This is the moving disc of a small relief valve on an oil tank, one of 600 a year, which lifts at 0.2 bar from a ring-shaped seat of 26 mm bore and drops back by itself. It carries a glued rubber washer, 32 mm across and 2.5 mm thick, on its underside, and the 6 mm guide stem screws into it from below with an M4 end 7 mm long, up to the stem's shoulder. With the valve shut, that underside lies 20 mm below the flat roof of a rain hood, whose ribs leave a space 39 mm across; the lift must end at 5 mm against this roof, under at most 16 N.

The lift has to stop without another part, so a central boss does it: the poppet is 15 mm high overall, which leaves 5 mm to the hood's roof. At that lift the opening round a 26 mm seat is 26π x 5 = 408 mm².

The disc is 34 mm across, 1 mm more than the rubber all round, and clears the hood's ribs by about 2.5 mm. At 3 mm thick it has ample strength for 16 N.

The 10 mm boss also gives depth for the stem's thread: M4 tapped 8.5 mm deep in a hole drilled to 11 mm, so the 7 mm end never bottoms and the stem's shoulder seats on the face.

I turn it from brass, which needs no coating outdoors. Face and thread are cut in one chucking, which keeps the stem square to the rubber. Otherwise the washer would touch its seat on one side first.

The model, in CadQuery:

```python
"""Poppet, with the valve shut. z runs upward from the top of the tank's neck, into which the valve screws: the underside lies at 22.45, the hood's roof at 42.5."""

from math import radians, tan
import cadquery as cq

seal_t = 2.5
valve_seat_z = 20
valve_lift = 5
valve_lip_dent = 0.05
hood_top = 45
hood_wall = 2.5
poppet_d, poppet_t, poppet_boss_d, poppet_face, poppet_top = 34, 3, 10, valve_seat_z - valve_lip_dent + seal_t, hood_top - hood_wall - valve_lift
poppet_thread = 4
poppet_tap_depth = 8.5
poppet_drill_depth = 11
coarse_pitch = {4: 0.7, 5: 0.8, 6: 1, 8: 1.25, 10: 1.5, 12: 1.75, 16: 2}


def drill_point(d):
    """How far the tip of a 118 degree drill leads its full diameter."""
    return d / 2 / tan(radians(59))


r, boss, back = poppet_d / 2, poppet_boss_d / 2, poppet_face + poppet_t
core, thread_end, floor = (poppet_thread - coarse_pitch[poppet_thread]) / 2, poppet_face + poppet_tap_depth, poppet_face + poppet_drill_depth

tapped_hole = (
    cq.Workplane("XZ")
    .polyline([(0, poppet_face), (poppet_thread / 2, poppet_face), (poppet_thread / 2, thread_end),
               (core, thread_end), (core, floor), (0, floor + drill_point(2 * core))])
    .close()
    .revolve(360, (0, 0, 0), (0, 1, 0))
)

boss_root = cq.selectors.BoxSelector(
    (-boss - 1, -boss - 1, back - 0.5), (boss + 1, boss + 1, back + 0.5), boundingbox=True
)

poppet = (
    cq.Workplane("XY", origin=(0, 0, poppet_face))
    .circle(r)
    .extrude(poppet_t)
    .faces(">Z").edges().fillet(1)
    .faces(">Z").workplane(origin=(0, 0, back))
    .circle(boss)
    .extrude(poppet_top - back)
    .edges(boss_root).fillet(2)
    .faces(">Z").edges().fillet(1)
    .cut(tapped_hole)
)

result = poppet
```
